A drone's flight board is wider than the narrow plate it hangs behind. Four equal brackets reach past the plate's edges to the board's corners. Datum: the centre of the board's hole pattern, on the plate's front face; depth counts to the rear.

- Plate: 1.5 mm thick, edges 12 mm to each side of the centre and 13 mm above it. It has 2.4 mm holes at 9 mm sideways and 9 mm up or down.
- Below, the plate widens again 22 mm under the centre.
- Board: holes on a 30.5 mm square. Each corner rests on a 6 mm rubber grommet, whose seat must lie 11.3 mm deep.
- An M2 screw from the rear holds each corner of the board and will be undone often.
- The board weighs about 15 g with its plugs, which are pulled off by hand.
- 20 a year.

The bracket has to pass round the plate's edge, so it is an L: an arm on the front face along the board's diagonal, and a post that runs back beside the plate to the board.

The arm is 6.2 mm wide and 5 mm thick. A 2.2 mm tapping screw comes through the plate from behind into a 1.8 mm pilot. The post is as wide as the arm, just enough to seat the 6 mm grommet, and ends 11.3 mm behind the plate's front face. The lower pair of posts clears the plate's sides by 0.15 mm. On its single screw, each of those brackets can turn only 1.4 degrees towards the plate, but it swings freely the other way until the board is on. The board then ties the posts together, and the pair stops it both ways.

Plastic threads wear when a screw is undone often. The post therefore has a 3 mm hole, 6 mm deep, for an M2 metal insert 4 mm long.

One shape serves all four corners. It is printed in PA12, and its front edges are rounded by 2 mm because they are the first to be knocked in handling.

CAD program (build123d, mm):

```python
"""Tower corner. An arm on the plate's front face, with a post for one corner of the flight board. X runs along the board's diagonal, Z to the rear."""

from build123d import *

PLATE_T = 1.5
GAP = 20  # from this plate to a second one behind it; FLIGHT_Y counts from the middle of this gap
SPINE_Y = GAP / 2 + PLATE_T
PILOT_22 = 1.8
INSERT_D, INSERT_L = 3, 4
PCB_T = 1.6
FLIGHT_Y = 1.5
STACK = 30.5
CORNER_SCREW, CORNER_TIP, CORNER_W, CORNER_T = 9, 18.5, 6.2, 5
SPACER_L = 5
DAMPER_FITTED = (SPACER_L - PCB_T) / 2

screw, post, tip = (2 ** 0.5 * size for size in (CORNER_SCREW, STACK / 2, CORNER_TIP))
height = FLIGHT_Y - DAMPER_FITTED + SPINE_Y
with BuildPart() as corner:
    with BuildSketch():
        with Locations(((screw + tip) / 2, 0)):
            SlotCenterToCenter(tip - screw, CORNER_W)
    extrude(amount=-CORNER_T)
    fillet(corner.edges().group_by(Axis.Z)[0], 2)
    with BuildSketch():
        with Locations(((post + tip) / 2, 0)):
            SlotCenterToCenter(tip - post, CORNER_W)
    extrude(amount=height)
    with Locations((screw, 0)):
        Hole(PILOT_22 / 2)
    with Locations((post, 0, height)):
        Hole(INSERT_D / 2, INSERT_L + 2)

result = corner.part
```
